Each finger of a prosthetic hand has a middle joint that a link bends by 84°. We need a spring there to straighten the finger and keep the link's play to one side. Four per hand make 1,200 a year.

Datum: the joint axis, with z toward the back of the finger. The spring goes round two bronze bushes, 4.0 mm outside, which form one arbor. Between the cheeks there is 7 mm along the axis. The segment behind has a flat ceiling at z = 4.7, the one in front at z = 3.8; the spring may push on both, up to 7 mm from the axis.

Give at least 12 N mm with the finger straight, and no more than 40 when bent, since the motor has to work against it. Sweat gets in.

Little width and a large angle call for many thin turns. Square wire of 0.6 mm is 1.7 times as stiff as round wire of that thickness, in the same length of coil. I use hard 301 stainless, wound, stress-relieved and passivated.

In the finger, ten turns at a mean radius of 2.55 mm give 12.4 N mm per radian. Fitted with 70° of preload, the spring makes 15 N mm when straight and, 84° later, 33. With the coil's curvature the wire then sees 460 to 1,000 MPa.

In the straight finger the coil is 6.75 mm long. Bending adds about 0.14 mm, so it stays inside the 7 mm. Its bore is 4.5 mm in the straight finger and shrinks to about 4.4 as it winds up, still free of the arbor.

Two straight legs, 6.5 mm long, rise to meet the two ceilings, so the spring needs no hooks or holes.

The program draws the spring free, as it is wound. Wound to the shape it has in the straight finger, it would have no preload and give 0 N mm there, not the 12 we need. So it is 70° more open: 9.73 turns with a bore of 4.6 mm, and 84° between the legs, measured over the top, where the straight finger holds them at 154°.

The part in CadQuery (millimetres):

```python
"""Return spring. Straightens the finger and keeps its links taut: 12.4 N mm a radian, 15 N mm when open and 33 when shut.
With the coil's curvature that is 460 to 1000 MPa, half the wire's strength.
Drawn free, as it is wound. Fitting it in the straight finger winds it up by its 70° of preload."""

import math
import cadquery as cq

PY = (0, 1, 0)
CEILING = (6.2, 4.7)
POCKET_TOP = 3.8
SPRING_WIRE = 0.6
SPRING_R = 2.55
SPRING_PITCH = 0.62
SPRING_TURNS = 10
SPRING_LEG = 6.5
SPRING_PRELOAD = 70  # degrees, from the free shape to the straight finger


def spring_legs():
    """How far each leg of the return spring rises, in degrees, to bear on its segment's ceiling."""
    reach = math.hypot(SPRING_LEG, SPRING_R)
    return [math.degrees(math.asin((top - SPRING_WIRE / 2) / reach) - math.atan2(SPRING_R, SPRING_LEG)) for top in (CEILING[1], POCKET_TOP)]


def spring_path():
    rear, front = spring_legs()
    fitted = SPRING_TURNS - (rear + front) / 360
    free = fitted - SPRING_PRELOAD / 360  # the front leg stands up by the preload
    height, radius = SPRING_PITCH * free, SPRING_R * fitted / free  # the same wire in fewer, wider turns
    start = (math.sin(math.radians(rear)), 0, math.cos(math.radians(rear)))
    plane = cq.Plane(origin=(0, -height / 2, 0), xDir=start, normal=PY)
    coil = cq.Wire.makeHelix(SPRING_PITCH, height, radius).moved(plane.location)
    tangents = [coil.tangentAt(end) for end in (0, 1)]
    first, last = (cq.Vector(t.x, 0, t.z).normalized() for t in tangents)
    return first, coil, last


rear, coil, front = spring_path()
first = cq.Plane(origin=coil.positionAt(0), xDir=PY, normal=rear)
last = cq.Plane(origin=coil.positionAt(1), xDir=PY, normal=front)

spring = cq.Workplane(first).rect(SPRING_WIRE, SPRING_WIRE).sweep(cq.Workplane(obj=coil), isFrenet=True)
rear_leg = cq.Workplane(first).rect(SPRING_WIRE, SPRING_WIRE).extrude(-SPRING_LEG)
front_leg = cq.Workplane(last).rect(SPRING_WIRE, SPRING_WIRE).extrude(SPRING_LEG)

result = spring.union(rear_leg).union(front_leg)
```
